We need a fixed axle for the small wheels that press a cleaning robot's track belt onto the glass. Measure everything outward from the outer face of the hull's side plate.

The plate is 9.5 mm thick with a 10.2 mm hole, and there is room behind it for a lock nut 11.4 mm high. The wheel turns on two 6001 bearings (12 x 28 x 8, inner ring 17.1 mm over its shoulder), side by side from 56 to 72 mm. A 15 mm washer and an M5 screw close the stack. The wheel's web starts at 52 mm, with a 24 mm hole in front of the bearings; inboard of it the wheel is hollow to 85 mm diameter.

Allow 420 N upward at 64 mm, for a robot rocking on one wheel a side. Gritty wash water reaches all of it. Quantity: 480 a year.

The wheel hangs 64 mm out from a thin plate, so the joint at the plate matters most. The moment is 420 N x 64 mm = 27 N m. A 22 mm body seats on the plate, and an M10 stud pulls it tight. The body bears on the plate in a ring from 10.2 to 21 mm diameter, inside its chamfer. All of that ring stays pressed only if the stud pulls with 8 x 27 x 21 / (21² + 10.2²) = 8.3 kN. Tighten the nut to 9 kN, which takes about 18 N m on greased threads, plus the lock nut's own drag. That puts 155 MPa on the stud's 58 mm², against a yield of about 240 MPa for annealed 303, so the nut needs a torque wrench. Even a wrench sets the pull only to within about a quarter. At 6.8 kN one edge of the ring lifts slightly under the full 420 N, but the body tips only if the pull falls to 27 / 10.5 = 2.6 kN.

The axle is turned from 303 stainless bar, which cuts freely and stands the wash water. The body ends at 48 mm, 4 mm short of the wheel's web. A 16 mm collar then passes through the web's hole and touches only the bearing's inner ring. The journal is 11.99 mm, so bearings slide on. It stops 0.3 mm short of the stack, which lets the end screw clamp the rings.

A 5 mm cross hole near the plate takes a bar that holds the axle while its nut is tightened. The bar must be of hardened steel and held at both ends: with some 20 N m shared between them, it still bends at about 800 MPa.

The model, in CadQuery:

```python
"""Road axle."""

import cadquery as cq

G18, G14, G12 = 9.73, 13.16, 20.96  # pipe threads G1/8, G1/4 and G1/2 to ISO 228
PITCH = {3: 0.5, 4: 0.7, 5: 0.8, 6: 1, 8: 1.25, 10: 1.5, 12: 1.75, 20: 1.5, G18: 0.907, G14: 1.337, G12: 1.814}
TAP_DRILL = {3: 2.5, 4: 3.3, 5: 4.2, 6: 5, 8: 6.8, 10: 8.5, 12: 10.2, G18: 8.8, G14: 11.8, G12: 19}
LEAD_IN = 0.5
SLIP = 0.01
B6001 = {"bore": 12, "width": 8}
HULL_Y = 229
TRACK_Y = 293
MID = TRACK_Y - HULL_Y
ROAD_SEAT = MID - B6001["width"]


def blind_tap(d, top, depth):
    """A tapped hole down from the given height, with its drill point and the tap's run-out."""
    r, deep = TAP_DRILL[d] / 2, depth + 3 * PITCH[d]
    return (
        cq.Workplane("XZ")
        .polyline([
            (0, top),
            (d / 2, top),
            (d / 2, top - depth),
            (r, top - depth),
            (r, top - deep),
            (0, top - deep - 0.6 * r),
        ])
        .close()
        .revolve(360, (0, 0, 0), (0, 1, 0))
    )


ROAD_AXLE_END = ROAD_SEAT + 2 * B6001["width"]
ROAD_STUD = (10, 23)
DRAW = 0.3
stud = ROAD_STUD
body_d = 22
collar_d = 16
bearing = B6001
seat = ROAD_SEAT
end = ROAD_AXLE_END

# body
axle = cq.Workplane("XY").circle(body_d / 2).extrude(seat - 8).edges("%CIRCLE").chamfer(LEAD_IN)

# collar, filleted into the body
collar_rim = cq.selectors.BoxSelector(
    (-collar_d / 2 - 0.1, -collar_d / 2 - 0.1, seat - 8.1),
    (collar_d / 2 + 0.1, collar_d / 2 + 0.1, seat - 7.9),
    boundingbox=True,
)
axle = axle.faces(">Z").workplane().circle(collar_d / 2).extrude(8).edges(collar_rim).fillet(2)

# bearing journal
axle = (
    axle.faces(">Z").workplane()
    .circle((bearing["bore"] - SLIP) / 2)
    .extrude(end - DRAW - seat)
    .faces(">Z").edges().chamfer(LEAD_IN)
)

# stud
axle = (
    axle.faces("<Z").workplane()
    .circle(stud[0] / 2)
    .extrude(stud[1])
    .faces("<Z").edges().chamfer(1.2)
)

# tapped hole in the end and cross hole through the body
cross_hole = cq.Workplane("YZ", origin=(0, 0, 8)).circle(5 / 2).extrude(body_d, both=True)
result = axle.cut(blind_tap(5, end - DRAW, 11)).cut(cross_hole)
```
